Dive planes make an underwater drone climb, dive and roll. This is the starboard one.

Its shaft sets the axes: z outward from a machined face on the hull's side, x forward, y up.

- The shaft is 12 mm thick and ends at z = 70. From z = 39 it has a flat underneath, 4 mm from its axis, with a cross thread M4 at z = 53.
- The shaft's housing reaches z = 35, and the skin 37 below and behind it, where the plane swings. The plane must stay outside z = 38 and, for a tank hatch, inside z = 204.
- It turns by ±45° at 120°/s; the drive gives 4 N m.
- At 4 knots, stalled, about 21 N act on it.
- In a collision the shaft bends at z = 35.5, at 19 N m. The plane must outlast it.
- No screw may stand out and catch lines.
- It must come off from outside.
- Sea water; 10 a year.

A lifting surface with a shaped socket, ten times a year: I print it in PA12 powder, which needs no supports or mould and takes knocks.

The plane starts at z = 39, nearly 2 mm off the skin at full swing, and spans 146 mm to z = 185. The chord falls from 91 mm at the root to 7 at the tip. About a third of the root's chord lies ahead of the shaft, which keeps the flow's torque far below 4 N m. Six scallops of 3 mm along the leading edge are meant to delay the stall at steep angles; that is to be tested. The tip droops by 38 mm.

The shaft's socket is D-shaped, 12.26 mm across and 31.5 deep, so the flat carries the torque. The root is 19 mm thick, which leaves nearly 3 mm of wall round it. One screw from below holds the plane, its head sunk in the surface.

The shaft bends at 130 N on the tip. That gives 8 MPa at the socket's end, but the slim outer end sets the thickness. At 6.5 mm thick 24 mm from the tip and 3 mm at the tip, the plane would see about 60 MPa 9 mm from the tip. PA12 yields at about 48 MPa, so the tip would yield first, at about 100 N. So the plane is 8 mm thick 24 mm from the tip and 5 mm at the tip. The worst stress still lies about 9 mm from the tip: 130 N x 9 mm, on a section modulus of 35 mm³ square to the drooping blade, gives about 33 MPa. So the shaft bends first; to be tested.

The model, in CadQuery:

```python
"""Starboard fin. A dive plane with a scalloped leading edge and a drooping tip.
In the part's axes UP points outward, PORT up and STARBOARD down."""

import math
import cadquery as cq

CLEAR = {3: 3.4, 4: 4.5, 5: 5.5, 6: 6.6, 10: 11}
SHAFT_D = 12
SHAFT_OUT = 70
SHAFT_FLAT = 4
FIN_ROOT, FIN_SCREW_Z = 39, 53
PECTORAL = [(0, 31, -60, 19, 0), (32, 23, -60, 18, 0), (62, 6, -60, 13, 5), (92, -15, -60, 10, 14), (122, -38, -61, 8, 26), (146, -56, -63, 5, 38)]  # the tip is thick enough to outlast the shaft
TUBERCLES, TUBERCLE_H = 6, 3


def between(rows, x):
    """The row at x, on curves that pass through the given rows and never overshoot them."""
    k = min(max(sum(r[0] <= x for r in rows) - 1, 0), len(rows) - 2)

    def rate(i):
        return [(b - a) / (rows[i + 1][0] - rows[i][0]) for a, b in zip(rows[i], rows[i + 1])]

    def slope(i):
        return [2 * p * q / (p + q) if p * q > 0 else 0 for p, q in zip(rate(max(i - 1, 0)), rate(min(i, len(rows) - 2)))]

    h = rows[k + 1][0] - rows[k][0]
    t = (x - rows[k][0]) / h
    return [(1 + 2 * t) * (1 - t) ** 2 * a + t * (1 - t) ** 2 * h * p + t * t * (3 - 2 * t) * b + t * t * (t - 1) * h * q
            for a, b, p, q in zip(rows[k], rows[k + 1], slope(k), slope(k + 1))][1:]


def stations(aft, fore, step=12):
    count = max(round((fore - aft) / step), 2)
    return [aft + (fore - aft) * k / count for k in range(count + 1)]


def foil(lead, trail, thick, droop=0, edge=0.6):
    """A NACA four-digit section along x, with a trailing edge thick enough to make."""
    half = [(lead - (lead - trail) * u * u, thick * 5 * (0.2969 * u - 0.126 * u ** 2 - 0.3516 * u ** 4 + 0.2843 * u ** 6 - 0.1015 * u ** 8) + edge * u * u)
            for u in (1, 0.88, 0.72, 0.55, 0.36, 0.17)]
    points = [*(cq.Vector(x, -y - droop, 0) for x, y in half), cq.Vector(lead, -droop, 0), *(cq.Vector(x, y - droop, 0) for x, y in half[::-1])]
    return cq.Wire.assembleEdges([
        cq.Edge.makeSpline(points, parameters=[float(i) for i in range(len(points))]),
        cq.Edge.makeLine(points[-1], points[0]),
    ])


FIN_SCREW_SEAT = 6.8

span = PECTORAL[-1][0]
sections = []
for s in stations(0, span, span / (6 * TUBERCLES)):
    lead, trail, thick, droop = between(PECTORAL, s)
    wave = TUBERCLE_H * math.sin(2 * math.pi * TUBERCLES * s / span) * min(1, (lead - trail) / 30)
    sections.append(foil(lead + wave, trail, thick, droop).moved(cq.Location(cq.Vector(0, 0, FIN_ROOT + s))))
fin = cq.Workplane(obj=cq.Solid.makeLoft(sections))

bore_depth = SHAFT_OUT - FIN_ROOT + 0.5
flat = (
    cq.Workplane("XY", origin=(0, -SHAFT_FLAT - SHAFT_D / 2, FIN_ROOT))
    .rect(2 * SHAFT_D, SHAFT_D)
    .extrude(bore_depth)
)
shaft = (
    cq.Workplane("XY", origin=(0, 0, FIN_ROOT))
    .circle(SHAFT_D / 2 + 0.13)
    .extrude(bore_depth)
    .cut(flat)
)

screw_seat = cq.Workplane("XZ", origin=(0, -FIN_SCREW_SEAT, FIN_SCREW_Z))
screw = screw_seat.circle(4.1).extrude(8).union(
    screw_seat.circle(CLEAR[4] / 2).extrude(-4)
)

result = fin.cut(shaft).cut(screw)
```
